Each of the two knee hinges in a leg exerciser joins a calf tube to a thigh tube, both 16 mm in diameter, with their axes in the plane where the hinge's two sides meet. A thrust washer of 0.5 mm lies between the sides. On the hinge's axis, one side holds a pin by a 10 mm press fit, and the other holds a flanged bush of 10 mm outside diameter; pin head, bush flange and circlip need 4 mm of depth under flat covers, each held by two M3 screws. The knee works from -10 to 120 degrees, and hard stops must act at -14 and 125 degrees, with up to 30 N m on one hinge. The tubes are bonded and cross-pinned with 3 mm pins. A machine needs four sides in all, so 1,600 a year.

Both sides need a 10 mm bore and a tube socket, so I make them identical and turn one to face the other. That gives 1,600 of one piece, enough for an investment casting in A356. The joint faces, bores and stop groove are machined.

The disc is 46 mm across and 11.75 mm thick, set back 0.25 mm from the middle plane to leave room for the washer. A recess of 18 x 4 mm on the outside sinks the pin's head or the bush's flange and circlip.

For the stops, every half has a hole for a 6 mm dowel and an arc groove 6.4 mm wide, both at 17 mm radius. Only one dowel is fitted per hinge. At 30 N m it carries 30 / 0.017 = 1,760 N. In flexion, with 0.2 mm of play at the groove's end, it stops the knee at 125.7 degrees, and the sockets must not meet before that. They are full round outside the round relief for the other half. A relief of 47 mm in diameter would clear the other disc, but the sockets would meet edge to edge at 180 - 2 x asin(11 / 23.5) = 124.2 degrees, and the dowel would never act there. So the relief is 50 mm in diameter: the sockets clear each other up to 180 - 2 x asin(11 / 25) = 127.8 degrees, and 5 mm of metal stays in front of the tube's end.

The socket is 22 mm outside with a 16.2 mm bore, which leaves room for adhesive and a wall of 2.9 mm. It grips the tube over 22 mm.

CAD program (CadQuery, mm):

```python
"""Knee half."""

from math import cos, radians, sin
import cadquery as cq

TUBE_SEAT = 16.2
SPRING_PIN_D = 3
KNEE_R, KNEE_T, KNEE_GAP = 23, 12, 0.25
SOCKET_D, SOCKET_END, SOCKET_FLOOR, SOCKET_PIN = 22, 52, 30, 36
KNEE_BORE = 10
KNEE_RECESS_D = 18
KNEE_RECESS = 4
STOP_R = 17
STOP_BORE = 5.97
STOP_AT = 30
KNEE_STOPS, GROOVE_W, GROOVE_DEPTH = (-14, 125), 6.4, 6.2  # degrees of the knee at the groove's two ends
CAP_SCREWS = [(-17, 0), (17, 0)]


def polar(r, angle):
    return (r * cos(radians(angle)), r * sin(radians(angle)))


def knee_casting():
    knee = cq.Workplane("XY").circle(KNEE_R).extrude(KNEE_T, both=True).rotate((0, 0, 0), (0, 0, 1), 180)
    socket = cq.Workplane("YZ").circle(SOCKET_D / 2).extrude(SOCKET_END)
    half = knee.union(socket).edges("%BSPLINE").fillet(0.8)
    half = half.faces(">X").edges().chamfer(0.6)
    # the other half turns here, and the sockets stay apart until the dowel stops it
    clearance = cq.Workplane("XY", origin=(0, 0, KNEE_GAP)).circle(KNEE_R + 2).extrude(-2 * KNEE_T)
    return half.cut(clearance)


start, end = [180 - STOP_AT + angle for angle in KNEE_STOPS]
inner, outer = STOP_R - GROOVE_W / 2, STOP_R + GROOVE_W / 2
groove = (
    cq.Workplane("XY", origin=(0, 0, KNEE_GAP))
    .moveTo(*polar(inner, start))
    .threePointArc(polar(inner, (start + end) / 2), polar(inner, end))
    .tangentArcPoint(polar(outer, end), relative=False)
    .threePointArc(polar(outer, (start + end) / 2), polar(outer, start))
    .tangentArcPoint(polar(inner, start), relative=False)
    .close()
    .extrude(GROOVE_DEPTH)
)

half = knee_casting()
half = half.faces(">Z").workplane(origin=(0, 0, KNEE_T)).hole(KNEE_BORE)
half = half.faces(">Z").workplane(origin=(0, 0, KNEE_T)).hole(KNEE_RECESS_D, KNEE_RECESS)
half = half.faces(">Z").workplane(origin=(0, 0, KNEE_T)).pushPoints(CAP_SCREWS).hole(3)
half = half.faces(">Z").workplane(origin=(0, 0, KNEE_T)).pushPoints([polar(STOP_R, STOP_AT)]).hole(STOP_BORE)
half = half.cut(groove)
half = (
    half.faces(">X")
    .workplane(origin=(SOCKET_END, 0, 0))
    .cskHole(TUBE_SEAT, TUBE_SEAT + 1, 90, depth=SOCKET_END - SOCKET_FLOOR)
)
half = half.faces(">Z").workplane(origin=(0, 0, KNEE_T)).pushPoints([(SOCKET_PIN, 0)]).hole(SPRING_PIN_D)

result = half
```
